Inside a sealed electronics capsule on an underwater robot, a voltage converter gives off 6 W that has to reach the sea-cooled aluminium lid with no more than 15 K of rise. The lid's inner face is 22.4 mm above the board, and the components need a 4.4 mm bed of soft putty (3 W/m·K) over the board. Two M3x10 sealing screws, with an O-ring under the head, come down through the 3 mm lid, 7 mm to each side of the part's centre along the lid's length; at 10 m depth the lid bows by about 0.2 mm across its width. Make 200 a year.

The putty sets the temperature, not the metal, so area matters most. A face of 25 x 35 mm gives 0.0044/(3 × 0.000875) = 1.7 K/W through the putty. The aluminium adds only about 0.1 K/W. At 6 W that is 11 K, inside the 15 K allowed.

The height follows from the gap: 22.4 − 4.4 = 18 mm. A plain block does the job, so it is sawn from 6061-T6 flat bar and tapped, with no other machining.

Because the lid bows, a hard glue would peel, so the block is screwed up against it with thermal paste between. The two M3 threads lie in line along the lid, where it stays nearly straight, and the bow doesn't pull one against the other. They are blind and 9 mm deep.

The model, in build123d:

```python
"""Heat block. Screwed under the lid on thermal paste, it leads the board's 6 W to the sea: about 2 K/W with the putty.
z = 0 is the face on the putty, 4.4 mm above the board; the threads open in the top, against the lid."""

import math
from build123d import *

UP = (Align.CENTER, Align.CENTER, Align.MIN)
CUT = Mode.SUBTRACT
SIDES = (-1, 1)  # left, right
PITCH = {3: 0.5, 4: 0.7, 5: 0.8, 12: 1.5, 16: 1.5}  # ISO 261 coarse up to M5; EN 60423 above
BOX_H = 36
BOARD_T = 1.6
BOARD_Z = 12
HEAT_L = 25
HEAT_W = 35
PUTTY_T = 4.4
HEAT_H = BOX_H - BOARD_Z - BOARD_T - PUTTY_T
HEAT_SCREWS = [(s * 7, 0) for s in SIDES]  # in line along the lid, which bows across its width at depth


def tan(angle):
    return math.tan(math.radians(angle))


def outline(points, plane=Plane.XZ):
    """A closed outline; on XZ, the half section of a round piece as (radius, height)."""
    with BuildSketch(plane) as sketch:
        with BuildLine():
            Polyline(*points, close=True)
        make_face()
    return sketch.sketch


def drilled_depth(d, depth):
    return depth + 2 * PITCH[d]


def tapped(d, depth):
    """A blind tapped hole below z = 0, with its tap drill."""
    r, floor = (d - PITCH[d]) / 2, -drilled_depth(d, depth)
    with BuildPart() as part:
        revolve(outline([(0, 0), (d / 2, 0), (d / 2, -depth), (r, -depth), (r, floor), (0, floor - r / tan(59))]), Axis.Z)
    return part.part


SHORT_THREAD = 9

with BuildPart() as part:
    Box(HEAT_L, HEAT_W, HEAT_H, align=UP)
    with Locations([(x, y, HEAT_H) for x, y in HEAT_SCREWS]):
        add(tapped(3, SHORT_THREAD), mode=CUT)

result = part.part
```
